A robot's head hangs from its frame at four points. Design the piece at each point that takes the screws.

Positions in mm: x outward from the robot's centre, y sideways, z up from this piece's underside.

- Below: the head's base plate, with a levelling shim between. Two M16 screws come up at (470, 100) and (470, 220) and reach z = 20. At two of the four points a 12 mm dowel at (456, 160) reaches z = 24; it must stay in this piece when the head comes down. All four pieces are to be alike.
- Above: a steel tube 80 mm square, centred on y = 150, running outward from x = 472.
- Moving rods sweep up to y = 70, and beyond x = 550 up to a line that rises from there at 45 degrees.
- Load: 2.5 kN down in an emergency stop.

240 a year.

Both screws sit beside the tube, so the piece must spread sideways and carry threads. I take 25 mm mild steel S235 plate, laser-cut to outline, welded under the tube and then drilled and tapped. The M16 screws get 20 mm of thread.

The outer screw is 30 mm from the tube's side. Half the load there gives 1.25 kN × 30 mm = 37.5 N m, or 6 MPa in a strip 60 mm wide.

The plate runs from x = 440 to 600, which leaves 100 mm or more to weld along on each side of the tube. Its edge at y = 74 stays clear of the rods, and a 60 mm chamfer on that outer corner follows their line. The opposite outer corner has a 42 mm chamfer.

The dowel hole is 0.02 mm under size, so the dowel is pressed in. It lies inboard of the tube's end, so it can be drilled and reamed right through.

The model, in build123d:

```python
"""Hanger pad."""

from build123d import *

PRESS = 0.02  # the dowel's hole is so much under size
HANGER_SCREWS, HANGER_DOWEL_AT, HANGER_DOWEL = [(470, 100), (470, 220)], (456, 160), 12
PAD_T = 25
PAD_X, PAD_Y, PAD_CORNERS = (440, 600), (74, 270), (60, 42)  # edge and corner on the rods' side stand back from them


def pad_outline():
    with BuildSketch() as shape:
        with Locations((PAD_X[0], PAD_Y[0])):
            Rectangle(PAD_X[1] - PAD_X[0], PAD_Y[1] - PAD_Y[0], align=Align.MIN)
        for corner, size in zip(shape.vertices().group_by(Axis.X)[-1].sort_by(Axis.Y), PAD_CORNERS):
            chamfer(shape.vertices().sort_by_distance(corner)[0], size)
    return shape.sketch


with BuildPart() as pad:
    extrude(pad_outline(), PAD_T, dir=(0, 0, 1))
    with Locations(HANGER_SCREWS):  # tapped M16
        Hole(16 / 2)
    with Locations(HANGER_DOWEL_AT):
        Hole((HANGER_DOWEL - PRESS) / 2)

result = pad.part
```
